Top plate of a robot arm's wrist; it carries the claw's servo. Datum: the wrist pivot's axis (x, front negative) and the wrist's middle (y).

- Servo, pushed up from below until its ears meet the plate: shaft at x −29, y −9; body 22.3 × 11.8 mm, long side along y, centred on y −3.75; M2 screws at y −17.65 and 10.15.
- The servo's flat lead, 3.6 × 1.2 mm, leaves the body's end at y −14.9 and must pass with it.
- The lead's plug, 7.5 × 2.5 mm, then goes back down through the plate, near y 0.
- Two M3 posts at x −14, y ±15.
- Two uprights, 9 × 3 ±0.15 mm, at x −8.45, y ±6.4.
- Two arm bars swing up behind the plate. One has its inner face at y −11.9 and comes forward to x −3.1; the other, at y 8.6 to 11.6, stays behind x −1.7.

Keep it light. 2,000 a year.

The servo sets the front of this plate, the arm bars its rear. I laser-cut it from 3 mm acrylic: light, flat and free of tooling.

The window is 22.8 × 12.4 mm, with a 2.3 mm rim ahead of it. A notch at its end, 4 mm wide and 1 mm deep, lets the lead by as the servo rises. That notch would leave only 0.4 mm of web to the nearby screw hole, which would snap, so I open the hole into the window as a 2.2 mm slot. The screw still clamps on both sides.

Behind the window a 3.5 × 8.5 mm hole passes the plug, with 0.5 mm all round.

The plate is 41 mm wide as far back as x −9, to surround the posts and the servo's ears. There it narrows to 23 mm and ends at x −2. This neck passes 0.4 mm inside the first bar and stops short of the second. The uprights' slots are 9.15 × 3.25 mm.

The model, in CadQuery:

```python
"""Wrist plate."""

import math
import cadquery as cq

SHEET, SHEET_TOLERANCE = 3, 0.15  # extruded acrylic to ISO 7823-2; slots and screw lengths take its whole spread
M3_HOLE, M2_HOLE = 3.2, 2.2
TAB_PLAY = 0.15
SLOT_W = SHEET + SHEET_TOLERANCE + 0.1
WASHER = 0.5
SIDE_PLAY = 0.25  # each pivot's lock nut is run up snug and backed off half a turn
SPACER = 4
SERVO_MID = 5.25
EAR_PITCH = 27.8
SERVO_WINDOW = (22.8, 12.4)
HORN_SEAT = 11
TIE_LONG = 25
TIE_SHORT = 12
WALL_IN = (TIE_LONG + SHEET + TIE_SHORT) / 2
WALL_OUT = WALL_IN + SHEET
LINK_OFFSET, LINK_ANGLE = 20, 115  # short side of the front parallelogram
Y_UPPER = -WALL_OUT + HORN_SEAT - SHEET
Y_FORE_NEAR = Y_UPPER - WASHER - SHEET
Y_SUPPORT = -WALL_IN + TIE_LONG
Y_FORE_FAR = Y_SUPPORT
Y_CHEEK_NEAR = Y_FORE_NEAR + SHEET + SPACER
Y_CHEEK_FAR = Y_FORE_FAR - WASHER - SIDE_PLAY - SHEET
CHEEK_Y = (Y_CHEEK_FAR - Y_CHEEK_NEAR) / 2
WRIST_POST_X = -14
WRIST_POST_Y = 15
WRIST_FRONT, WRIST_SHOULDER, WRIST_REAR = -37.5, -9, -2
WRIST_HALF, WRIST_NECK = 20.5, 11.5
CHEEK_TAB_W = 9
LEAD_HOLE_X, LEAD_HOLE = -17.5, (3.5, 8.5)  # passes the servo's plug
LEAD_NOTCH = (1, 4)  # lets the lead by as the servo goes in
CLAW_X = -29
MODULE = 1.5
TEETH = 12
CLAW_Y = MODULE * TEETH / 2


def polar(length, angle, origin=(0, 0)):
    return (origin[0] + length * math.cos(math.radians(angle)), origin[1] + length * math.sin(math.radians(angle)))


MAST = polar(LINK_OFFSET, LINK_ANGLE)


def rounded(corners):
    """A plate through (x, y, radius) corners."""
    plate = cq.Workplane("XY").polyline([c[:2] for c in corners]).close().extrude(SHEET)
    for x, y, radius in corners:
        if radius:
            plate = plate.edges(cq.selectors.NearestToPointSelector((x, y, SHEET / 2))).fillet(radius)
    return plate


def wrist_holes():
    """What both wrist plates have: holes for the two posts and slots for the cheeks."""
    return (
        cq.Workplane("XY")
        .pushPoints([(WRIST_POST_X, -WRIST_POST_Y), (WRIST_POST_X, WRIST_POST_Y)])
        .circle(M3_HOLE / 2)
        .extrude(SHEET)
        .pushPoints([(MAST[0], -CHEEK_Y), (MAST[0], CHEEK_Y)])
        .rect(CHEEK_TAB_W + TAB_PLAY, SLOT_W)
        .extrude(SHEET)
    )


def wrist_rear(side, half):
    """The corners of a wrist plate behind its posts."""
    return [(WRIST_SHOULDER, side * half, 2.5), (WRIST_SHOULDER, side * WRIST_NECK, 1), (WRIST_REAR, side * WRIST_NECK, 3)][::-side]


outline = rounded([(WRIST_FRONT, -WRIST_HALF, 2.5), *wrist_rear(-1, WRIST_HALF), *wrist_rear(1, WRIST_HALF), (WRIST_FRONT, WRIST_HALF, 2.5)])

# Window and two M2 holes of the 9 g micro servo standard; the near hole runs into the window
servo_y = -CLAW_Y + SERVO_MID
window_end = servo_y - SERVO_WINDOW[0] / 2
window = cq.Workplane("XY").center(CLAW_X, servo_y).rect(SERVO_WINDOW[1], SERVO_WINDOW[0]).extrude(SHEET)
far_hole = cq.Workplane("XY").center(CLAW_X, servo_y + EAR_PITCH / 2).circle(M2_HOLE / 2).extrude(SHEET)
near_hole = (
    cq.Workplane("XY")
    .center(CLAW_X, window_end)
    .slot2D(EAR_PITCH - SERVO_WINDOW[0] + M2_HOLE, M2_HOLE, 90)
    .extrude(SHEET)
)

lead_notch = cq.Workplane("XY").center(CLAW_X, window_end).rect(LEAD_NOTCH[1], 2 * LEAD_NOTCH[0]).extrude(SHEET)
lead_hole = cq.Workplane("XY").center(LEAD_HOLE_X, 0).rect(*LEAD_HOLE).extrude(SHEET).edges("|Z").fillet(1)

result = (
    outline.cut(wrist_holes())
    .cut(window)
    .cut(far_hole)
    .cut(lead_notch)
    .cut(near_hole)
    .cut(lead_hole)
)
```
